A benchtop robot keeps its electrics in a drawer that slides into the base from behind. This part is the drawer's floor; 300 a year.

- Guides: side walls 590 apart, grooves 2.5 high. Sills reach in 35 below, lips 5 above. Depth available: 520.
- Datum: rear edge's middle; seen from the front, x right, y nearer.
- Rear panel: two M3 screws from behind, x ±120, 13 above the tray's underside.
- Threaded undersides: 45 V supply, M4 on 150 x 50 about (125, 370); 24 V supply, M3 at 55 across about (-175, 370).
- Screwed from above, all M3: four drivers, 112 fore and aft, at x -195, -100, -5 and 90, y 205; board, 120 x 80 about (0, 75); relay, 100 fore and aft about (-45, 400); terminals, 100 fore and aft about (205, 205).
- These weigh 2.2 kg. The tray must be earthed through its own surface.

The tray must slide freely, carry 2.2 kg across a 520 mm gap between the sills and conduct to earth. Galvanised sheet, 1.5 mm thick, needs no paint, so its surface stays conductive. It is laser-cut and bent.

At 588 mm wide it has 1 mm of play on each side and still lies under both lips. It is 475 mm long. Both ends turn up 20 mm, which stiffens the sheet across the gap; the rear rim also takes the panel's screws. The rims are only 510 mm wide, so they clear the guide lips and leave the corners free for bending.

The supplies have threads in their undersides, so they get plain holes and are screwed from below. The other units are screwed from above into 16 pressed-in M3 nuts, because 1.5 mm sheet is too thin for a good thread. Two more nuts sit in the rear rim.

The model, in build123d:

```python
"""Electrics tray. A drawer in the side members' guides; the rear panel is its front.
Origin: on the sheet's upper face, 280 in front of the rear edge's middle; x right, y toward the rear (280 less the brief's y), z up."""

from build123d import *

def grid(us, vs):
    return [(u, v) for u in us for v in vs]


def pair(half, middle=0):
    return (middle - half, middle + half)


def shifted(points, *centres):
    return [(u + a, v + b) for a, b in centres for u, v in points]


CLEARANCE = {3: 3.4, 4: 4.5, 5: 5.5, 6: 6.6, 8: 9}  # ISO 273 medium
SHEET = 1.5
CLINCH_HOLE = 4.2  # self-clinching nut M3
BASE_W = 640
DECK_BACK = 280
SIDE_W = 25
SILL_H = 10
TRAY_W = BASE_W - 2 * SIDE_W - 2
TRAY_FRONT = -195
TRAY_RIM = (510, 20)
TRAY_SCREWS = grid(pair(120), [SILL_H + 13])
LOGIC_SUPPLY_AT, LOGIC_SUPPLY_HOLES = (-175, -90), grid(pair(27.5), [0])
SUPPLY_AT = (125, -90)
SUPPLY_HOLES = grid(pair(75), pair(25))
DRIVERS_AT, DRIVER_HOLES = grid((-195, -100, -5, 90), [75]), grid([0], pair(56))
BOARD_AT = (0, 205)
BOARD_HOLES = grid(pair(60), pair(40))
RELAY_AT, RELAY_HOLES = (-45, -120), grid([0], pair(50))
TERMINALS_AT, TERMINAL_HOLES = (205, 75), grid([0], pair(50))
TRAY_NUTS = shifted(DRIVER_HOLES, *DRIVERS_AT) + shifted(BOARD_HOLES, BOARD_AT) + shifted(RELAY_HOLES, RELAY_AT) + shifted(TERMINAL_HOLES, TERMINALS_AT)
WAYS = {"+X": (1, 0, 0), "-X": (-1, 0, 0), "+Y": (0, 1, 0), "-Y": (0, -1, 0), "+Z": (0, 0, 1), "-Z": (0, 0, -1)}


def on(face, level, points=((0, 0),), frame=Location()):
    """Places on a face, each with its z pointing out of it; points give the other two of x, y, z."""
    k = "XYZ".index(face[1])
    return [frame * Location(Plane((*p[:k], level, *p[k:]), x_dir=(0, 1, 0) if k == 0 else (1, 0, 0), z_dir=WAYS[face])) for p in points]


CUT = Mode.SUBTRACT
SINKING = (Align.CENTER, Align.CENTER, Align.MAX)


def slab(xs, ys, zs, radius=0, mode=Mode.ADD):
    """A block between these limits, with its upright edges rounded."""
    with BuildSketch(Plane.XY.offset(min(zs))) as outline:
        with Locations((sum(xs) / 2, sum(ys) / 2)):
            Rectangle(abs(xs[1] - xs[0]), abs(ys[1] - ys[0]))
        if radius:
            fillet(outline.vertices(), radius)
    extrude(outline.sketch, abs(zs[1] - zs[0]), dir=(0, 0, 1), mode=mode)


def drilled(places, d, depth):
    with Locations(*places):
        Cylinder(d / 2, depth, align=SINKING, mode=CUT)


def flange(corner, along, toward, width, height, t=SHEET):
    """A square bend and its leg. corner: the middle of the outside corner; along: the way the sheet runs into it; toward: the way the leg points."""
    x, y = Vector(WAYS[along]), Vector(WAYS[toward])
    with BuildSketch(Plane(corner, x_dir=x, z_dir=x.cross(y))) as section:
        with Locations((-2 * t, 2 * t)):
            Circle(2 * t)
            Circle(t, mode=CUT)
            Rectangle(2 * t, 2 * t, align=(Align.MIN, Align.MAX), mode=Mode.INTERSECT)
        with Locations((-t, 2 * t)):
            Rectangle(t, height - 2 * t, align=Align.MIN)
    extrude(section.sketch, width / 2, both=True)


with BuildPart() as tray:
    slab(pair(TRAY_W / 2), (TRAY_FRONT + 4 * SHEET, DECK_BACK - 4 * SHEET), (-SHEET, 0), 5)
    slab(pair(TRAY_RIM[0] / 2), (TRAY_FRONT + 2 * SHEET, DECK_BACK - 2 * SHEET), (-SHEET, 0))
    flange((0, TRAY_FRONT, -SHEET), "-Y", "+Z", *TRAY_RIM)
    flange((0, DECK_BACK, -SHEET), "+Y", "+Z", *TRAY_RIM)
    drilled(on("+Z", 0, shifted(SUPPLY_HOLES, SUPPLY_AT)), CLEARANCE[4], SHEET)
    drilled(on("+Z", 0, shifted(LOGIC_SUPPLY_HOLES, LOGIC_SUPPLY_AT)), CLEARANCE[3], SHEET)
    drilled(on("+Z", 0, TRAY_NUTS) + on("+Y", DECK_BACK, shifted(TRAY_SCREWS, (0, -SILL_H - SHEET))), CLINCH_HOLE, SHEET)

result = tray.part
```
